- Backs a robot's front bumper and carries a travel stop.
- Datum: ground under the drive axle; forward is -y.
- Bolts to two tray tabs: tops at z = 107, M5 nuts at (±119, -124) and (±119, -69).
- Bumper: its lips slide at z = 109.5; its nose is at y = -299 inside at that height, and further forward below. A soft cushion goes between. Bump: 850 N rearward.
- Rubber stop, 40 mm across and 25 high, M8, hangs at (0, -185). It must start 7 mm over an arm at z = 75, and pushes up with 500 N.
- Castor below: swivels at (0, -222), sweeps forward to y = -274 as the arm rises. Its M10 nut rises to z = 106.5.
- On top: M4 fixings for a cover at (±60, -62) and a sensor stand at (±54, -165). The cover's wall stands at y = -47.5.
- 600 a year; indoors.

Two loads meet here: 850 N along the deck from a bump, and 500 N upward from the stop. The stop lies 61 mm ahead of the front screws, so it bends the deck with 500 x 0.061 = 30.5 N·m.

I take 2.5 mm S355, laser-cut, folded and powder-coated. The deck fills the step between the tray tabs at 107 and the bumper's lips at 109.5. That also leaves the stop its 7 mm: 107 - 25 - 75.

Flanges turn down along the nose and both flanks, to z = 50. They give the cushion a wall to push on and stiffen the deck. The nose flange's outer face is at y = -280, which leaves about 19 mm for the cushion at the top and more below. Its inner face clears the castor's sweep by about 4 mm.

The deck has no large window, because it carries the stop. A 32 mm hole over the castor's nut gives it room, since it would otherwise pass only 0.5 mm below. Pressed-in M4 nuts take the cover and the stand from above.

The part in CadQuery (millimetres):

```python
"""Front support. Its deck is whole, as it carries the upper pad ahead of its screws."""

from math import sqrt
import cadquery as cq

CLEAR = {3: 3.4, 4: 4.5, 5: 5.5, 6: 6.6, 8: 8.4, 10: 10.5}  # clearance holes
CLINCH = {3: (4.2, 6.3, 1.5), 4: (5.4, 7.9, 2), 5: (6.4, 8.7, 2)}  # self-clinching nuts: shank, body, height


def both(*points):
    """The points, each with its mirror image across the middle."""
    return [(s * p[0], *p[1:]) for p in points for s in (-1, 1)]


def mirrored(half):
    """A whole outline from its right half."""
    return [*half, *[(-x, y) for x, y in reversed(half)]]


FRONT_SEAM_Z = 112
TAB_X = 130
SUPPORT_T, LIP_T, CASTOR_NUT_WAY = 2.5, 2.5, 32
FRONT_DECK = ((66, -275), (94, -248), (153, -110), (TAB_X, -52))  # the first three points bound the flanges
FRONT_FLANGE_Z = 50
FRONT_DECK_SCREWS = both((119, -124), (119, -69))
COVER_SCREWS = both((60, -62), (60, 207))
UPPER_PAD_Y = -185
UPPER_PAD = (40, 20, 25, 8)
FRONT_CASTOR = (0, -222)
SCANNER_Y = -165
SCANNER_STAND, STAND_FOOT, STAND_T = (42, 46), 20, 2
FRONT_DECK_Z = FRONT_SEAM_Z - LIP_T


def bumper_support(half, edges, top, low):
    """A deck with a flange turned down along some of its edges, which are given anticlockwise."""
    t = SUPPORT_T
    bend_z = top - 2 * t
    support = cq.Workplane("XY", origin=(0, 0, top - t)).polyline(mirrored(half)).close().extrude(t)
    for a, b in edges:
        run = cq.Vector(*b) - cq.Vector(*a)
        section = cq.Plane(origin=(*b, 0), xDir=(run.y, -run.x, 0), normal=(-run.x, -run.y, 0))
        flange = (
            cq.Workplane(section)
            .moveTo(0, top)
            .threePointArc((2 * t * sqrt(0.5), bend_z + 2 * t * sqrt(0.5)), (2 * t, bend_z))
            .lineTo(2 * t, low)
            .lineTo(t, low)
            .lineTo(t, bend_z)
            .threePointArc((t * sqrt(0.5), bend_z + t * sqrt(0.5)), (0, top - t))
            .close()
            .extrude(run.Length)
        )
        support = support.union(flange)
    return support


def flange_edges(deck):
    """The bend lines across the middle and along both flanks."""
    middle, corner, end = deck[:3]
    left = lambda p: (-p[0], p[1])
    return [(left(end), left(corner)), (left(middle), middle), (corner, end)]


def stand_screws(size, y):
    return both((size[0] + STAND_FOOT / 2 + STAND_T, y))


def front_nuts():
    return [*COVER_SCREWS[:2], *stand_screws(SCANNER_STAND, SCANNER_Y)]


support = (
    bumper_support(FRONT_DECK, flange_edges(FRONT_DECK), FRONT_DECK_Z, FRONT_FLANGE_Z)
    .faces(">Z")
    .workplane(origin=(0, 0, FRONT_DECK_Z))
    .pushPoints(front_nuts())
    .hole(CLINCH[4][0], 2 * SUPPORT_T)
    .pushPoints(FRONT_DECK_SCREWS)
    .hole(CLEAR[5], 2 * SUPPORT_T)
    .pushPoints([(0, UPPER_PAD_Y)])
    .hole(CLEAR[UPPER_PAD[3]], 2 * SUPPORT_T)
    .pushPoints([FRONT_CASTOR])
    .hole(CASTOR_NUT_WAY, 2 * SUPPORT_T)
)

result = support
```
